Behind an engraver's work area, a slot in the hood lets the moving arm's support through. Chips fly toward it from the front.

- Shield the slot, which runs from x −108 to 153 and lies 136 to 151 mm behind the hood's front face.
- Stand on the hood's flat top. M3 threads are there at x −96.5, 23.5 and 143.5, 74 mm behind the front face.
- Let the arm pass. It is 42 mm wide, travels the length of the slot, and has its underside 39 mm above the hood.
- Catch the arm if someone leans on it, before it sinks 2 mm. The arm then presses down with 290 N at most, across its full width.

One piece a year, for a dry workshop.

The shield should be as high as the arm allows. At 37.5 mm it leaves 1.5 mm under the arm: free running in normal use, and a rest when a hand leans on it.

A plain angle does both jobs. It is cut by laser from 1.9 mm 5052-H32 and bent once, with the upright in front and a 22 mm foot behind. Three 3.4 mm holes, 120 mm apart, take the M3 screws.

The upright is 281 mm long and covers the slot with 9 mm to spare at the left and 11 mm at the right. The arm's 290 N presses along the upright: 290 / (42 × 1.9) = 3.6 MPa. The bend takes more, as the upright's middle stands 2.85 mm ahead of where the foot meets the hood: 290 × 2.85 / (42 × 1.9² / 6) = 33 MPa in bending. Both are far below what the alloy carries. The strip doesn't seal the slot. Chips thrown over it can still fall in.

The part in OpenSCAD (millimetres):

```openscad
// Strip. Keeps chips from the slot. The arm clears it by 1.5, and comes to rest on it only when a hand leans on the arm.
// x counts from the hood's middle and y from its front face; the hood's top is at z = 152.

$fn = 96;
eps = 0.01;

CLEAR_3 = 3.4;
SHEET = 1.9;
FOLD = 2 * SHEET;  // outside radius of a bend
HOOD_Z = 152;
STRIP_X = 23.5;
STRIP_L = 281;
STRIP_Y = 61;
STRIP_H = 37.5;
STRIP_FOOT = 22;
STRIP_PITCH = 120;

STRIP_SCREWS = [for (k = [-1, 0, 1]) [STRIP_X + k * STRIP_PITCH, STRIP_Y + 13]];

// Points of an arc about the bend's centre, from angle a to angle b.
function bend(r, a, b, steps = $fn / 4) =
    [for (i = [0:steps]) let (w = a + (b - a) * i / steps) [FOLD + r * cos(w), FOLD + r * sin(w)]];

// The foot, a square bend of inside radius SHEET, and its leg.
module section() {
    polygon(concat(
        [[STRIP_FOOT, SHEET], [STRIP_FOOT, 0]],
        bend(FOLD, 270, 180),
        [[0, STRIP_H], [SHEET, STRIP_H]],
        bend(SHEET, 180, 270)
    ));
}

difference() {
    translate([STRIP_X - STRIP_L / 2, STRIP_Y, HOOD_Z])
        rotate([90, 0, 90])
            linear_extrude(STRIP_L)
                section();

    for (at = STRIP_SCREWS)
        translate([at[0], at[1], HOOD_Z - eps])
            cylinder(d = CLEAR_3, h = SHEET + 2 * eps);
}
```
